The top of an Edwardian-style wardrobe needs its main moulding across the front, 120 a year.

It is fixed to a flat mahogany board, 1,150 wide and 147 high, and finishes level with the board's top. A line of inlay ends 75 mm above the board's lower edge and must stay in view, which leaves 72 mm of height. The moulding may stand out by up to 80 mm; beyond that a room door would strike it.

At both ends it turns the corner, at 90 degrees, into lengths of the same profile along the sides.

It is seen from below, at about 1.9 m above the floor. People will take hold of it to lift off the cornice, which weighs about 9 kg. Heated rooms, 35 to 65% humidity.

Seen from below, a crown needs steps that catch light and shadow. Within the room given I make it 68 high and 58 out. From the bottom come small fillets, a cove of 22 mm radius, a flat fascia 10 high, an ogee of two 20 mm arcs, and a plain top edge 7 high.

Every step goes further out as it goes up, with no undercut. The strip can therefore lie upside down while the cutters reach the whole profile from above, with stock shapes: a square-ended straight cutter for the steps, and a small ball that follows the curves in passes. That suits a run of 120, which doesn't pay for a special cutter.

It is mahogany, like the board behind it, with the grain along the length so that both move alike. The back is flat over the full 68 mm. Glued over 1,150 mm, it holds the 9 kg cornice easily.

The ends are mitred from the board's corners, so the length grows from 1,150 at the back to 1,266 at the front.

The part in FreeCAD (millimetres):

```python
"""Crown front. Its back lies at y = 0 and its lower edge at z = 0, 79 mm above the board's lower edge."""

import math

import FreeCAD as App
import Part
from FreeCAD import Vector

WIDTH = 1150
CROWN_H = 68
CROWN_OUT = 58
CROWN_STEPS = [(4, 0), (4, 7), (8, 7), (8, 10), (26, 27), (31, 27), (31, 37), (35, 37), (35, 40), (45, 49), (57, 61), (CROWN_OUT, 61)]  # out, up
COVE_R, OGEE_R = 22, 20


def span(size, middle=0):
    return middle - size / 2, middle + size / 2


def radius_arc(start, end, radius):
    """Minor arc in a YZ plane; seen from +x it bulges to the left of its travel, or to the right if radius < 0."""
    chord = end - start
    sagitta = abs(radius) - math.sqrt(radius**2 - (chord.Length / 2) ** 2)
    left = Vector(0, -chord.z, chord.y).normalize()
    middle = (start + end) * 0.5 + left * math.copysign(sagitta, radius)
    return Part.Arc(start, middle, end).toShape()


x = span(WIDTH + 2 * CROWN_OUT)
ends = span(WIDTH)

p = [Vector(x[0], -out, up) for out, up in CROWN_STEPS]
back = [Vector(x[0], -CROWN_OUT, CROWN_H), Vector(x[0], 0, CROWN_H), Vector(x[0], 0, 0)]
profile = Part.Wire(
    Part.makePolygon([p[10], p[11], *back, *p[:4]]).Edges
    + [radius_arc(p[3], p[4], -COVE_R)]
    + Part.makePolygon(p[4:9]).Edges
    + [radius_arc(p[8], p[9], OGEE_R), radius_arc(p[9], p[10], -OGEE_R)]
)
moulding = Part.Face(profile).extrude(Vector(x[1] - x[0], 0, 0))

# The plan, mitred at the board's corners
corners = [Vector(ends[0], 0, 0), Vector(x[0], -CROWN_OUT, 0), Vector(x[1], -CROWN_OUT, 0), Vector(ends[1], 0, 0)]
plan = Part.Face(Part.makePolygon(corners + corners[:1])).extrude(Vector(0, 0, CROWN_H))

result = moulding.common(plan)
Part.show(result)
```
